This cover closes the top of a cleaning robot between front panel and lid, and carries its controls. Positions are from the stop key's centre: x across, y rearward, depth down from the top surface.

- Opening: x ±164.3; front panel at y -40.6, lid at y 30.5.
- Support: a flange 27 mm down, with 3.2 mm screw holes at x ±155, y -25 and 15.
- Silicone keys: stop, 43 mm, at (0, 0); start, 27 mm, at (127, 6). Each has a skirt 2.2 mm thick that must be clamped on the circuit board.
- Circuit board: upper face 12 mm down; screw holes at (-30, 17), (-30, -21), (34, -21), (104, -21), (104, 20), (142, -21).
- Gauge window 57 × 11 mm at (74.5, 8). Name plate 64 × 38 × 0.5 mm, with corners of 3 mm radius, at (-90, 1).
- Under the circuit board: a depth camera, its top 20.5 mm down, at x 25 to 107, y -39 to -11.
- No screws visible from above. Pressed by hand and wiped daily.
- 2,000 a year.

The strip has to hold keys, board and gauge in register, and show a clean top. I mould it in PC-ABS, which is tough and gives a good visible surface. One moulding can carry every seat.

The plate is 327 × 68.7 × 3 mm, leaving 0.8 mm to the panel and sides, and 1.6 mm to the moving lid. Two ribs, 8 mm deep, run along it, because the screws stand 310 mm apart. Alone they are too weak for a palm on the stop key: at 50 N the strip, taken as a beam on its end screws without the board's help (I = 1,070 mm⁴, E = 2,400 MPa), sags 12 mm, but the board's screw heads meet the depth camera after 4.5 mm. So a galvanised steel flat, 320 × 8 × 1 mm, is bonded along the inner face of each rib; the two bring the sag down to 1.5 mm, which leaves 3 mm above the camera. Four short keepers beside each rib form a slot 1.35 mm wide, which holds the flat upright and leaves 0.35 mm for the adhesive. This is a neutral-cure silicone, soft enough to let the plastic expand more than the steel. The flats go in before keys and board.

Four posts reach down to the flange and take thread-forming screws from below. Six shorter posts hold the circuit board. Since the board hangs from the strip, the distance from key to switch does not change when a hand bends the cover.

A collar round each key ends 1.8 mm above the board. It squeezes the 2.2 mm skirt by 0.4 mm, which holds the key and seals out dust.

The name plate lies in a recess 0.5 mm deep, flush with the top. The gauge has a plain slot, with its lens bonded from behind.

The part in FreeCAD (millimetres):

```python
"""Control strip, in the robot's coordinates: y rearward, z up. The top surface is at z 248, the stop key's centre at (0, -133)."""

import math
import FreeCAD as App
import Part
from FreeCAD import Vector

WALL = 3  # large covers and chassis
DRAFT = 1  # degrees
LEAST_DRAFT = 0.6  # degrees, in the cored holes of the long posts
SIDES = (1, -1)  # left, right
PILOT_29 = 2.3
TOP = 248
BAND = 164.3
SEAM_1, SEAM_2 = -173.2, -103.3
GAP = 0.8  # between covers
KEYS = {"stop": (0, -133, 43), "start": (127, -127, 27)}  # x, y, diameter
GAUGE_AT, GAUGE = (74.5, -125), (57, 11)
PLATE_AT = (-90, -132)
PLATE = (64, 38)
KEY_BOARD_AT = (56, -135, 236)
KEY_SCREWS = [(-30, -116), (-30, -154), (34, -154), (104, -154), (104, -113), (142, -154)]
STRIP_SCREWS = [(s * 155, y) for s in SIDES for y in (-118, -158)]
BAY_TOP = 221
FLAT_SLOT = 1.35  # between each rib and its keepers: for a steel flat 320 x 8 x 1, bonded in after moulding


def lean(height, angle=DRAFT):
    return abs(height) * math.tan(math.radians(angle))


def arc(x, y, z, r, start, end):
    circle = Part.Circle(Vector(x, y, z), Vector(0, 0, 1), r)
    return Part.ArcOfCircle(circle, math.radians(start), math.radians(end)).toShape()


def line(x0, y0, x1, y1, z):
    return Part.LineSegment(Vector(x0, y0, z), Vector(x1, y1, z)).toShape()


def rectangle(x0, x1, y0, y1, z, r=0):
    """A rectangular wire at height z, its corners rounded to r."""
    if not r:
        corners = [(x0, y0), (x1, y0), (x1, y1), (x0, y1), (x0, y0)]
        return Part.makePolygon([Vector(x, y, z) for x, y in corners])
    return Part.Wire([
        line(x0 + r, y0, x1 - r, y0, z),
        arc(x1 - r, y0 + r, z, r, 270, 360),
        line(x1, y0 + r, x1, y1 - r, z),
        arc(x1 - r, y1 - r, z, r, 0, 90),
        line(x1 - r, y1, x0 + r, y1, z),
        arc(x0 + r, y1 - r, z, r, 90, 180),
        line(x0, y1 - r, x0, y0 + r, z),
        arc(x0 + r, y0 + r, z, r, 180, 270),
    ])


def block(x0, x1, y0, y1, z0, z1, r=0, angle=DRAFT):
    """True to size at z0, narrowing towards z1 by the draft angle."""
    outline = rectangle(x0, x1, y0, y1, z0, r)
    if not angle:
        return Part.Face(outline).extrude(Vector(0, 0, z1 - z0))
    d = lean(z1 - z0, angle)
    end = rectangle(x0 + d, x1 - d, y0 + d, y1 - d, z1, r - d if r else 0)
    return Part.makeLoft([outline, end], True, True)


def oval(at, length, width, z0, z1):
    x, y = at
    r = width / 2
    a = length / 2 - r
    outline = Part.Wire([
        line(x - a, y - r, x + a, y - r, z0),
        arc(x + a, y, z0, r, -90, 90),
        line(x + a, y + r, x - a, y + r, z0),
        arc(x - a, y, z0, r, 90, 270),
    ])
    return Part.Face(outline).extrude(Vector(0, 0, z1 - z0))


def rods(spots, z0, z1, d, angle=0):
    """Round bars of diameter d at z0."""
    high = abs(z1 - z0)
    way = Vector(0, 0, z1 - z0)
    if angle:
        return [Part.makeCone(d / 2, d / 2 - lean(high, angle), high, Vector(x, y, z0), way) for x, y in spots]
    return [Part.makeCylinder(d / 2, high, Vector(x, y, z0), way) for x, y in spots]


def pilots(spots, mouth, end, d):
    """Cored holes that narrow from their mouth."""
    return rods(spots, mouth, end, d, LEAST_DRAFT)


seat, board = TOP - WALL, KEY_BOARD_AT[2]
front, back, half = SEAM_1 + GAP / 2, SEAM_2 - GAP, BAND - GAP

strip = block(-half, half, front, back, seat, TOP, 1, 0)
added = [block(2 - half, half - 2, y - 1, y + 1, seat, seat - 8, 0.6) for y in (front + 5, back - 1.8)]  # ribs
for y, way in ((front + 5, 1), (back - 1.8, -1)):  # keepers for the steel flats
    y0, y1 = sorted((y + way * (1 + FLAT_SLOT), y + way * (2.5 + FLAT_SLOT)))
    added += [block(x - 4, x + 4, y0, y1, seat, seat - 5) for x in (-150, -50, 50, 150)]
added += rods(STRIP_SCREWS, seat, BAY_TOP, 7.5, DRAFT)
holes = pilots(STRIP_SCREWS, BAY_TOP, seat - 0.5, PILOT_29)
added += rods(KEY_SCREWS, seat, board, 6, DRAFT)
holes += rods(KEY_SCREWS, board, seat + 0.5, PILOT_29)
for x, y, d in KEYS.values():
    added += rods([(x, y)], seat, board + 1.8, d + 6.5, DRAFT)  # clamps the key's skirt
    holes += rods([(x, y)], board, seat, d + 3.2, DRAFT)
    holes += rods([(x, y)], seat - 1, TOP, d)
holes.append(oval(GAUGE_AT, *GAUGE, seat, TOP))
x, y = PLATE_AT
holes.append(block(x - PLATE[0] / 2 - 0.3, x + PLATE[0] / 2 + 0.3, y - PLATE[1] / 2 - 0.3, y + PLATE[1] / 2 + 0.3, TOP - 0.5, TOP, 3.3, 0))

strip = strip.fuse(added).removeSplitter()
result = strip.cut(holes).removeSplitter()
Part.show(result)
```
